Floor of a walking robot's drum torso, 30 a year. Datum: its centre, x across, y aft.

A spine below clamps it with four M5 rods at (±29, ±29). The drum wall above is 304 x 140 mm with 60 mm corners, held by M4 screws from below at (±76, ±62). A post, threaded M4, stands at (0, −61.5).

It also carries:
- a 20 mm cable grommet at (0, 19) and a 16 mm panel switch at (62, 44);
- a battery tray, M4 screws from above at (±61, −19) and (±61, −45);
- a brake unit, M3 at (−110, ±35), and a sensor, M3 at (−32, 48) and (8, 48);
- board posts with 4.2 mm shanks at (77.5, ±47.5) and (127, ±35).

When the robot is hung up, the post alone may pull 280 N upward. Hands touch the rim.

Everything stands on one level, so the floor is a flat sheet, laser-cut to the drum's outline. The threaded, reamed and countersunk holes are finished in a jig.

The lifting load sets the thickness. The post pulls 32.5 mm ahead of the front rods: 280 x 32.5 = 9,100 N mm. Over a strip 100 mm wide, less two 5.5 mm rod holes, a 4 mm sheet sees 9,100 / 237 = 38 MPa. That is well within 5052-H32.

Four millimetres also give the tray's M4 screws one diameter of thread, so they go in from above without nuts underneath. The post's screw is countersunk from below.

The 20 mm opening takes the grommet, and the switch hole is 16.2 mm. The sheet is too large to tumble, so both edges of the rim get a 0.3 mm chamfer on the mill.

The part in CadQuery (millimetres):

```python
"""Drum base."""

import cadquery as cq

CLEAR = {2.5: 2.7, 3: 3.4, 4: 4.5, 5: 5.5, 6: 6.6}
SINK = 2.24  # ISO 10642 head, in thread diameters
EDGE_BREAK = 0.3  # on cut edges that a hand meets, where the piece is too large to tumble


def corners(x, y, centre=(0, 0)):
    return [(centre[0] + i * x, centre[1] + j * y) for i, j in ((1, 1), (-1, 1), (-1, -1), (1, -1))]


TIE_RODS = corners(29, 29)
BASE_T = 4
DRUM_W = 304
DRUM_DEPTH = 140
DRUM_R = 60
COLUMN_X = 76
COLUMN_Y = 62
COLUMNS = corners(COLUMN_X, COLUMN_Y)
LID_POST_AT = (0, -61.5)
BASE_WAY, BASE_WAY_D = (0, 19), 20
SWITCH_AT = (62, 44)
SWITCH_D = 16
BATTERY_Y = -32
CRADLE_FEET = corners(61, 13, (0, BATTERY_Y))
POWER_X = 107
POST_HOLE = 4.2
POWER_HOLES = [(x, s * y) for x, y in ((-29.5, 47.5), (20, 35)) for s in (-1, 1)]
BRAKE, BRAKE_AT = (40, 60, 20), (-110, 0)
SENSOR, SENSOR_AT = (22, 30, 10), (-12, 48)
EAR = 5


def ears(size, centre=(0, 0), along_x=False):
    """The two screw holes of a boxed module."""
    reach = size[1] / 2 + EAR
    return [(centre[0] + s * reach * along_x, centre[1] + s * reach * (not along_x)) for s in (-1, 1)]


POWER_POSTS = [(POWER_X + x, y) for x, y in POWER_HOLES]
SENSOR_HOLES, BRAKE_HOLES = ears(SENSOR, SENSOR_AT, True), ears(BRAKE, BRAKE_AT)

part = (
    cq.Workplane("XY")
    .box(DRUM_W, DRUM_DEPTH, BASE_T, centered=(True, True, False))
    .edges("|Z")
    .fillet(DRUM_R)
    .faces("<Z or >Z")
    .edges()
    .chamfer(EDGE_BREAK)
)

for points, d in ((TIE_RODS, CLEAR[5]), (COLUMNS, CLEAR[4]), ([BASE_WAY], BASE_WAY_D), (CRADLE_FEET, 4), (SENSOR_HOLES + BRAKE_HOLES, 3),
                  (POWER_POSTS, POST_HOLE), ([SWITCH_AT], SWITCH_D + 0.2)):
    part = part.faces(">Z").workplane(origin=(0, 0, 0)).pushPoints(points).hole(d)

result = part.faces("<Z").workplane(origin=(*LID_POST_AT, 0)).cskHole(CLEAR[4], 4 * SINK, 90)
```
